Pupils' fingers must stay off a small camera's lens holder and its connector. This part covers both, goes on by hand and leaves the view free. Sizes in mm, from the middle of the circuit board's lower edge.

- Board: 1.6 thick, up to 10% over; its top edge is at 41.9.
- Lens holder: 7.4 square and 2.6 high, centred 36.9 up. Its barrel is 6.1 across and 3.7 high.
- Connector: 8.4 wide, 3.6 long and 1.6 high, centred 28.6 up.
- Two slots through the board, 1.7 wide and 4.6 long, centred 6.0 either side of the middle and 33.2 up.
- It must not pass the board's top edge.
- Load: a finger's push.
- Volume: 5,000 a year.

A thin shell that holds itself on asks for moulding, and ABS is stiff yet bends enough for a snap.

The shell is 13.6 × 17 mm and 4.1 mm high, with 1.1 mm walls and 1° of draft. A 6.4 mm hole lets the barrel through, and its rim stands 0.4 mm above the lens.

Two arms, 3.5 mm wide, pass through the slots and hook behind the board. Slits beside each arm run 2.8 mm up the wall and make it 4.7 mm long. Each barb has to spring in by 0.3 mm: 1.5 × 1.1 × 0.3 / 4.7² = 2.2% strain, which ABS takes for a few fittings. The catch sits 0.3 mm behind a nominal board, so one 10% thicker still latches.

The barbs stand outside the wall line. The cavity can therefore reach down to form their catch faces, and the mould needs no slides.

The part in build123d (millimetres):

```python
"""Lens cover. The origin is the middle of its rim, on the board's front face and 33.4 above the board's lower edge;
+y runs up the board and +z the way the lens looks."""

from build123d import *

BOARD_H = 41.9
BOARD_T = 1.6
COVER_W, COVER_L, COVER_H, COVER_WALL = 13.6, 17, 4.1, 1.1
COVER_V = BOARD_H - COVER_L / 2
COVER_CORNER, COVER_EDGE, COVER_DRAFT = 1.4, 0.6, 1
LENS_V = 36.9
LENS_HOLE = 6.4
ARM_V, ARM_W, SLIT_W, SLIT_H, SLIT_TAPER = 33.2, 3.5, 1.3, 2.8, 7
BARB, BARB_H, BARB_PLAY = 0.35, 1.1, 0.3  # still latches on a board 10% over thickness


def cover_outside():
    """The lens cover as a solid block, with its rim on z = 0."""
    with BuildPart() as block:
        with BuildSketch():
            RectangleRounded(COVER_W, COVER_L, COVER_CORNER)
        extrude(amount=COVER_H, taper=COVER_DRAFT)
        fillet(block.edges().group_by(Axis.Z)[-1], COVER_EDGE)
    return block.part


def cover_room():
    with BuildPart() as room:
        with BuildSketch():
            RectangleRounded(COVER_W - 2 * COVER_WALL, COVER_L - 2 * COVER_WALL, COVER_CORNER - COVER_WALL + 0.2)
        extrude(amount=COVER_H - COVER_WALL, taper=COVER_DRAFT)
        fillet(room.edges().group_by(Axis.Z)[-1], 0.35)
    return room.part


def cover_slits():
    """The two slits across the cover's sides that free its snap arms."""
    with BuildPart() as slits:
        with BuildSketch(Plane.YZ) as section:
            with Locations((ARM_V - COVER_V, 0)), GridLocations(ARM_W + SLIT_W, 0, 2, 1):
                Trapezoid(SLIT_W, SLIT_H, 90 - SLIT_TAPER, align=(Align.CENTER, Align.MIN))
            fillet(section.vertices().group_by(Axis.Y)[-1], 0.25)
        extrude(amount=COVER_W, both=True)
    return slits.part


outer, inner, catch = COVER_W / 2, COVER_W / 2 - COVER_WALL, -BOARD_T - BARB_PLAY
with BuildPart() as cover:
    add(cover_outside())
    add(cover_room(), mode=Mode.SUBTRACT)
    with Locations((0, LENS_V - COVER_V, COVER_H)):
        Hole(LENS_HOLE / 2)
    add(cover_slits(), mode=Mode.SUBTRACT)
    with BuildSketch(Plane.XZ.offset(COVER_V - ARM_V)):  # the arms reach through the board and hook behind it
        Polygon((inner, 0), (inner, catch - BARB_H), (outer - 0.3, catch - BARB_H), (outer + BARB, catch - 0.2),
                (outer + BARB, catch), (outer, catch), (outer, 0), align=None)
        mirror(about=Plane.YZ)
    extrude(amount=ARM_W / 2, both=True)

result = cover.part
```
